The surround fills the space between a drone's front bulkhead and the frame of its right battery bay, and continues the roof line. 100 a year, outdoors. Datum: bulkhead front face, aircraft centre line, arm plane; x right, z up.

It may occupy x 69 to 210 and z from −74 up to the roof, and must be 16 mm deep. The roof is a sphere of 1,250 mm radius, centred at x 0, z −1,150, 148 mm behind the face. The roof shell's edge projects up to 2.6 mm in front of the face above z 66, and outboard of x 207.

Two packs, 58 mm wide, pass at x 105.5 and 169.5, from z −63 to 51. Each has a catch 20 mm wide and 5 mm thick, centred 9 mm forward, that rises to z 54. In a 10 g shock it pulls forward with 200 N. M3 screws pass at x 75.5, 137.5 and 199.5, z −67.5 and 58. The nose's tongue, 3.5 × 2 × 100 mm, lies on the bulkhead from x 69, centred at z −5, and must be clamped.

A spherical brow, undercut catch pockets and a rebate behind would need a costly tool for 100 pieces a year. Printed PA12 takes all of them in one piece and stands knocks from the packs.

The two pack openings are 59 × 115 mm, 0.5 mm clear all round, with a 5 mm divider between them. Above each is a pocket 22 mm wide for the catch. About 3.9 mm of material stands in front of it. The catch engages 2.5 mm above the opening's edge, so 200 N over 20 × 2.5 mm gives 4 MPa.

The top follows the roof's sphere. Behind the brow the part is hollow with 2 mm walls, open to the rear, which saves weight and lets powder out. The back is relieved 3 mm where the roof shell's edge comes forward. A rebate 1.5 mm deep clamps the nose's tongue against the bulkhead. The tongue is 2 mm thick, and in a rebate of that depth it could be 0.4 mm loose with each print 0.2 mm out. At 1.5 mm it stands 0.5 mm proud, and still 0.1 mm with that scatter, so that the screws press the part onto the tongue. Six 3.4 mm holes pass the screws.

The part in CadQuery (millimetres):

```python
"""Right surround."""

import cadquery as cq

ROOF_Z, ROOF_Y, ROOF_R = 100, -95, 1250  # the crown is a sphere
FACE_T = 3
OUTER_WALL_T = 2
DECK_FRONT_Y = -240
OUTER_WALL_X = 204
FACE_Y = DECK_FRONT_Y - FACE_T
DECK_HALF_W = OUTER_WALL_X + OUTER_WALL_T
FACE_BOTTOM = -72
FACE_TOP = 65
BAY_X = 137.5
PACK_PITCH = 64
PACK_W = 58
PACK_BOTTOM = -63
PACK_CAP_TOP = 51
PACK_PLAY = 0.5
CATCH_W = 20
CATCH_T = 5
CATCH_Y = -9
CATCH_BITE = 3
SURROUND_X, SURROUND_L, SURROUND_WALL = (69.5, 208), 16, 2
BEZEL_TOP = 59
LUG_X = (-62, 0, 62)
LUG_Z = (-67.5, 58)
NOSE_W = 138
NOSE_WALL = 2
NOSE_BROW_L = 3
NOSE_TONGUE, NOSE_TONGUE_Z = (3.5, 100), -5  # under each bay's surround, so that the nose comes off from outside
TONGUE_PROUD = 0.5  # the tongue, as thick as the nose's wall, stands this far out of its rebate
M3_CLEAR = 3.4
UP = (True, True, False)
SIDES = (1, -1)


def crown(inset):
    centre = cq.Plane(origin=(0, ROOF_Y - FACE_Y, ROOF_Z - ROOF_R), xDir=(0, 0, -1), normal=(0, -1, 0))
    return cq.Workplane(centre).sphere(ROOF_R - inset)


def cut_bay(body, x):
    """Openings for two packs and holes for six screws, cut from the body."""
    windows = (
        cq.Workplane("XZ", origin=(x, 0, (PACK_BOTTOM + PACK_CAP_TOP) / 2))
        .pushPoints([(-PACK_PITCH / 2, 0), (PACK_PITCH / 2, 0)])
        .rect(PACK_W + 2 * PACK_PLAY, PACK_CAP_TOP - PACK_BOTTOM + 2 * PACK_PLAY)
        .extrude(SURROUND_L)
        .edges("|Y")
        .fillet(3)
    )
    holes = (
        cq.Workplane("XZ")
        .pushPoints([(x + at, z) for at in LUG_X for z in LUG_Z])
        .circle(M3_CLEAR / 2)
        .extrude(SURROUND_L)
    )
    return body.cut(windows).cut(holes)


def make_surround_right():
    """Carries the hull's face forward round a bay; its brow follows the roof."""
    left, right = SURROUND_X
    surround = (
        cq.Workplane("XY", origin=(left, -SURROUND_L, FACE_BOTTOM))
        .box(right - left, SURROUND_L, ROOF_Z - FACE_BOTTOM, centered=False)
        .intersect(crown(0))
        .faces("<Y")
        .edges(">Z")
        .fillet(SURROUND_WALL)
    )

    # the brow is hollow
    hollow = (
        cq.Workplane("XY", origin=(left + SURROUND_WALL, SURROUND_WALL - SURROUND_L, BEZEL_TOP + SURROUND_WALL))
        .box(right - left - 2 * SURROUND_WALL, SURROUND_L - SURROUND_WALL, ROOF_Z, centered=False)
        .intersect(crown(SURROUND_WALL))
    )
    surround = surround.cut(hollow)

    # clears the shell's brow
    surround = surround.cut(
        cq.Workplane("XY", origin=(0, 0, FACE_TOP)).box(3 * right, 2 * NOSE_BROW_L, ROOF_Z, centered=UP)
    )
    # and its corner
    surround = surround.cut(
        cq.Workplane("XY", origin=(right, 0, 0)).box(2 * (right - DECK_HALF_W), 2 * NOSE_BROW_L, 2 * ROOF_Z)
    )

    surround = cut_bay(surround, BAY_X)

    # keeps for the packs' catches
    surround = surround.cut(
        cq.Workplane("XY", origin=(BAY_X, CATCH_Y, PACK_CAP_TOP))
        .pushPoints([(s * PACK_PITCH / 2, 0) for s in SIDES])
        .box(CATCH_W + 2, CATCH_T + 1.2, CATCH_BITE + 2, centered=UP)
    )
    # rebate that clamps the nose's tongue
    return surround.cut(
        cq.Workplane("XY", origin=(NOSE_W / 2, 0, NOSE_TONGUE_Z))
        .box(2 * NOSE_TONGUE[0] + 1, 2 * (NOSE_WALL - TONGUE_PROUD), NOSE_TONGUE[1] + 0.6)
    )


result = make_surround_right()
```
